A 250 A, three-pole knife switch has a case parted at its crossbar's axis. This part closes the front. Millimetres from mid-axis: x along it, y up, z forward.

- Base: 152 × 86 face at z = 0; spigots 7.4 × 2 and M4 screws at (±82, ±30).
- Crossbar: 13.7 journal left of x = −70, 31.7 drum right of −32.
- Poles at x = −12.5, 22.5, 57.5: terminals 20 × 5, half sunk, leave both ends. Lower heads: 26 wide from y = −31. Upper arc chutes: 26 wide, y 22 to 40. Buffers: 16 wide, y −6 to 9. Blades: 15 wide a pole, swing within 30 of the axis. Lower knives: 6 wide, y −40 to −22, up to z = 17.
- Mechanism at x = −50.5: 37.5 wide, passes forward within y ±28. Its 10 mm stays (y ±34, z 26) take M4 screws, closing blows and 650 N along y.
- Operator: 146 × 84 skirt at z = 37.5.
- Shield screws, 2.9 × 9.5 tapping: (5 and 40, ±59).
- Microswitch screws, 2.9 × 9.5 tapping, left wall: y 19, z 18 and 30.
- 400 V, arcs; 1,000 a year.

The cover must insulate three poles, stand their arcs and hold a mechanism that strikes it. I compression mould it in BMC, which insulates and does not melt under an arc.

All pockets open at the parting, and the outside narrows towards it by 1°, so one half of the tool forms the full depth. The floor is 3 mm thick. Half-round seats in five cross walls carry the crossbar along its length.

Each terminal lies in a recess 2.5 mm deep, half its thickness. The outlet is 20.4 mm wide, so the 26 mm head cannot be pulled through. Vents 14 mm wide let arc gas out behind the upper chutes.

A 37.9 × 62 mm window passes the mechanism. Beside it, saddles 22 mm wide and hollowed 1.2 mm carry the stays' blows into the end walls, not just the floor. Fins part the phases and hold the shield screws' bosses; they are 4 mm thick at the floor and 2.7 mm at the parting. Four pegs locate the operator. The microswitch holes are drilled afterwards, which saves a slide in the tool.

The part in build123d (millimetres):

```python
"""Switch cover 250.

z = 0 is its front face, 37.5 in front of the crossbar's axis; the parting lies at z = -37.5.
The case half is turned over for it, which brings the arc chutes to +y.
"""

import math
from collections import namedtuple
from functools import cache
from build123d import *

SIDES = (-1, 1)
DRAFT = 1
FINE_DRAFT = 0.75
FINE_BLEND = 0.5
PLAY, SLIP = 0.2, 0.1  # clearances in moulded or cut holes, and in reamed, broached or keyed ones
RELIEF = 0.7
Spring = namedtuple("Spring", "outside wire coils free fitted")
Frame = namedtuple("Frame", "amps face_w face_h shaft_x outline pole_x pitch half_w half_h room_y bar_w bolt bolt_y lap blade_t knife_deep arc_w spring")
F250 = Frame(amps=250, face_w=130, face_h=81, shaft_x=-16, outline=((-27, 5), (-15, 13), (2, 17.5), (20, 16), (40, 12), (56, 8.5)),
             pole_x=-12.5, pitch=35, half_w=76.5, half_h=65, room_y=40.5, bar_w=20, bolt=8, bolt_y=54, lap=10,
             blade_t=4, knife_deep=17, arc_w=23, spring=Spring(10, 1.2, 2.5, 12, 8.5))
SPLIT, FLOOR_T, WALL = 37.5, 3, 2.5  # the case parts at the crossbar's axis
CASE_WALL, POCKET_R, BAY_HALF, CASE_SCREW_OUT, CASE_SCREW_Y = 3, 1, 19.6, 5.5, 30
FIN_T = 4
BOSS_R = 6
SPIGOT_D, SPIGOT_H, PEG_D = 7.6, 2, 4  # spigots locate the cover on the base, pegs the operator on the cover
BAR_T, HEAD_Y = 5, 31  # a terminal's head is trapped in the case
KNIFE_T = 6
BLADE_W = 14
BUFFER_BACK, BUFFER_TIP, BUFFER_RIB, BUFFER_LIP, BLADE_BUFFER_W = 6, 17.5, 4, 3, 16  # a buffer behind each end of a pair ends the opening snap
BUFFER_SET = 0.2  # the drive spring presses so far into a buffer
CROSSBAR_SWING = 60
DRUM_D = 32
END_JOURNAL_D = 14
END_BEARING = (6.3, 48)
CHUTE_NEAR = 22.4
CHEEK_T = 1.5
ARC_GAP = 1.5
VENT_RIM = 3
VENT_DEEP = 28
SHIELD_SCREW_IN = 6
SHIELD_BOSS_D = 8
SHIELD_PILOT_L = 10
MECHANISM_FROM_SHAFT = -34.5
LINK_T = 2
DRIVE_SPRING_D = 22.5
UPPER_LINK_LAYER = DRIVE_SPRING_D / 2 + 0.3
TOGGLE_LAYER = UPPER_LINK_LAYER + LINK_T + PLAY
FRAME_LAYER = TOGGLE_LAYER + LINK_T + PLAY
STAYS = [(s * 34, 26) for s in SIDES]
STAY_D = 10
STAY_SCREW = 4
SADDLE_W, SADDLE_DEEP, BAY_WINDOW = 22, 1.2, (37.9, 62)
DECK_LEDGE = (8, 1.5)
TAPPING_PILOT = 2.4
AUX_AT = (5.2, 24.3)  # up and out from the crossbar's axis
CARRIER_SCREW_UP = 14
CARRIER_SCREW_PITCH = 12
CLEAR = {4: 4.5, 5: 5.5, 6: 6.6, 8: 9, 10: 11}  # holes for screws
CUT = Mode.SUBTRACT
UP = (Align.CENTER, Align.CENTER, Align.MIN)


def outline(corners, z=0):
    """A face through corners (x, y) or (x, y, radius), at level z."""
    points = [c[:2] for c in corners]
    if sum(a[0] * b[1] - b[0] * a[1] for a, b in zip(points, points[1:] + points[:1])) < 0:
        points.reverse()
    with BuildSketch(Plane.XY.offset(z)) as sketch:
        Polygon(*points, align=None)
        for x, y, radius in (c for c in corners if len(c) > 2 and c[2]):
            fillet(sketch.vertices().sort_by_distance((x, y, 0))[0], radius)
    return sketch.sketch


def rect(x0, x1, y0, y1, z=0, r=0):
    return outline([(x0, y0, r), (x1, y0, r), (x1, y1, r), (x0, y1, r)], z)


def centred(w, h, x=0, y=0, z=0, r=0):
    return rect(x - w / 2, x + w / 2, y - h / 2, y + h / 2, z, r)


def rounds(d, z0, z1, at=((0, 0),), mode=Mode.ADD, draft=0):
    """Round bosses or holes from z0 to z1; with draft they narrow towards z1."""
    with BuildSketch(Plane.XY.offset(z0)) as sketch:
        with Locations(*at):
            Circle(d / 2)
    if not draft:
        return extrude(sketch.sketch, z1 - z0, mode=mode)
    radii = (d / 2, d / 2 - abs(z1 - z0) * math.tan(math.radians(draft)))
    with Locations(*[(x, y, min(z0, z1)) for x, y in at]):
        return Cone(*(radii if z1 > z0 else radii[::-1]), abs(z1 - z0), align=UP, mode=mode)


def holes(d, at=((0, 0),)):
    with Locations(*at):
        Hole(d / 2)


def pole_xs(f):
    return [f.pole_x + k * f.pitch for k in range(3)]


def fin_xs(f):
    return [x - f.pitch / 2 for x in pole_xs(f)] + [f.half_w - FIN_T / 2]


def mechanism_x(f):
    return f.shaft_x + MECHANISM_FROM_SHAFT


def head_w(f):
    """Width of a terminal's head, and of the arc chute that stands on it."""
    return f.arc_w + 2 * CHEEK_T


def blade_way(f):
    """Half the width of the way that ribs and arc plates leave for the blades."""
    return KNIFE_T / 2 + f.blade_t + ARC_GAP


def left_wall(f, up, out):
    """A place on the switch cover's drafted left wall; z points away from it, x up."""
    return Pos(-f.half_w, 0) * Rot(0, -DRAFT, 0) * Plane((0, up, out - SPLIT), x_dir=(0, 1, 0), z_dir=(-1, 0, 0)).location


CARRIER_SCREWS = [(CARRIER_SCREW_UP, s * CARRIER_SCREW_PITCH / 2) for s in SIDES]


def carrier_screws(f):
    return [left_wall(f, *AUX_AT) * Pos(*at) for at in CARRIER_SCREWS]


def case_screws(f):
    return [(s * (f.half_w + CASE_SCREW_OUT), t * CASE_SCREW_Y) for s in SIDES for t in SIDES]


def shield_screws(f, end):
    return [(x, end * (f.half_h - SHIELD_SCREW_IN)) for x in fin_xs(f)[1:3]]


def skirt(f):
    """Width and height of the mechanism cover where it stands on the case."""
    return f.face_w + 2 * DECK_LEDGE[0], f.face_h + 2 * DECK_LEDGE[1]


def pole_room(f, x):
    """A pole's pocket: ribs hold the arc chute at -y and seat the terminal's head at +y."""
    poles, chute, way = pole_xs(f), head_w(f) / 2 + RELIEF + PLAY, blade_way(f)
    near, seat, r = RELIEF + SLIP - CHUTE_NEAR, HEAD_Y - PLAY, POCKET_R
    corners = []
    for s, outermost in zip(SIDES, (poles[0], poles[-1])):
        wide = chute if x == outermost else (f.pitch - CASE_WALL) / 2
        side = [(chute, -f.room_y), (chute, near), (way, near), (way, near + WALL), (wide, near + WALL),
                (wide, seat - WALL), (way, seat - WALL), (way, seat + WALL), (wide, seat + WALL), (wide, f.room_y)]
        corners += [(x + s * u, y, r) for u, y in side[::s]]
    return outline(corners, SPLIT)


def blade_back(out):
    """Where the back of an open blade lies on its buffer, up from the crossbar's axis."""
    swing = math.radians(CROSSBAR_SWING)
    return (out * math.cos(swing) - BLADE_W / 2 + BUFFER_SET) / math.sin(swing)


BUFFER_HEEL = SPLIT - FLOOR_T - BUFFER_LIP - 2


def along_crossbar(d, x0, x1):
    """Cuts a half bearing in a case half."""
    with Locations(Location(((x0 + x1) / 2, 0, SPLIT), (0, 90, 0))):
        Cylinder(d / 2, x1 - x0, mode=CUT)


def case_half(f, floor_y):
    """Half a case, from its floor to the parting; its arc chutes lie at -y."""
    deep, block_y, (bearing_l, bearing_w) = FLOOR_T - SPLIT, f.room_y + CASE_WALL, END_BEARING
    bay = [(mechanism_x(f) + BAY_HALF, f.room_y), (CASE_WALL - f.half_w, f.room_y), (CASE_WALL - f.half_w, bearing_w / 2), (bearing_l - f.half_w, bearing_w / 2)]
    with BuildPart() as part:
        extrude(centred(2 * f.half_w, 2 * block_y), SPLIT, taper=DRAFT)
        extrude(centred(2 * f.half_w, 2 * floor_y), FLOOR_T, taper=DRAFT)
        for x in fin_xs(f):  # phase barriers
            extrude(centred(FIN_T, 2 * f.half_h, x), SPLIT, taper=DRAFT)
        for x, y in case_screws(f):
            inner, outer = math.copysign(f.half_w - 2, x), x + math.copysign(BOSS_R, x)
            extrude(outline([(inner, y - BOSS_R), (outer, y - BOSS_R, 5), (outer, y + BOSS_R, 5), (inner, y + BOSS_R)]), SPLIT, taper=DRAFT)
        extrude(outline([(x, s * y, POCKET_R) for s in SIDES for x, y in bay[::s]], SPLIT), deep, taper=DRAFT, mode=CUT)
        for x in pole_xs(f):
            extrude(pole_room(f, x), deep, taper=DRAFT, mode=CUT)
            for y, t, high in ((BUFFER_BACK, BUFFER_RIB, -deep - BUFFER_TIP), (-blade_back(BUFFER_HEEL), -WALL, BUFFER_LIP)):  # the buffer's seat
                extrude(rect(x - BLADE_BUFFER_W / 2, x + BLADE_BUFFER_W / 2, y, y + t, FLOOR_T, FINE_BLEND), high, taper=FINE_DRAFT)
            extrude(centred(f.bar_w - 2 * VENT_RIM, 3 * CASE_WALL, x, -f.room_y, SPLIT), -VENT_DEEP, taper=DRAFT, mode=CUT)  # arc vent
            extrude(centred(head_w(f) + 2 * PLAY, 2 * WALL, x, HEAD_Y - PLAY + WALL, SPLIT), -BAR_T / 2, mode=CUT)
            for s in SIDES:
                extrude(centred(f.bar_w + 2 * PLAY, 3 * CASE_WALL, x, s * f.room_y, SPLIT), -BAR_T / 2, mode=CUT)
        along_crossbar(END_JOURNAL_D, -f.half_w, mechanism_x(f))
        along_crossbar(DRUM_D, mechanism_x(f), f.half_w)
    return part.part


def switch_cover(f, drilled):
    (wide, high), inset = skirt(f), WALL + (PEG_D + PLAY) / 2
    half = Rot(180, 0, 0) * case_half(f, max(f.room_y + CASE_WALL, high / 2))
    with BuildPart() as part:
        add(half)
        for end in SIDES:
            rounds(SHIELD_BOSS_D, 0, -SPLIT, shield_screws(f, end), draft=DRAFT)
            rounds(TAPPING_PILOT, 0, -SHIELD_PILOT_L, shield_screws(f, end), CUT)
        extrude(centred(*BAY_WINDOW, mechanism_x(f), r=2), -FLOOR_T, mode=CUT)
        for y, out in STAYS:  # saddles take the blow on the mechanism's stays into the end walls
            ends = (y - math.copysign(STAY_D / 2, y), math.copysign(f.room_y + 1, y))
            extrude(rect(mechanism_x(f) - SADDLE_W / 2, mechanism_x(f) + SADDLE_W / 2, *ends, r=1), out + STAY_D / 2 - SADDLE_DEEP - SPLIT, taper=DRAFT)
            with Locations(Location((mechanism_x(f), y, out - SPLIT), (0, 90, 0))):
                Cylinder(STAY_D / 2, 2 * FRAME_LAYER, mode=CUT)
            holes(CLEAR[STAY_SCREW], [(mechanism_x(f), y)])
        rounds(PEG_D, 0, SPIGOT_H, [(s * (wide / 2 - inset), t * (high / 2 - inset)) for s in SIDES for t in SIDES], draft=DRAFT)
        rounds(SPIGOT_D, -SPLIT, SPIGOT_H + PLAY - SPLIT, case_screws(f), CUT, DRAFT)
        if drilled:
            holes(CLEAR[4], case_screws(f))
            with Locations(*carrier_screws(f)):
                Hole(TAPPING_PILOT / 2, END_BEARING[0] + 1)
    return part.part


@cache
def make_switch_cover_250(drilled=True):
    return switch_cover(F250, drilled)


result = make_switch_cover_250()
```
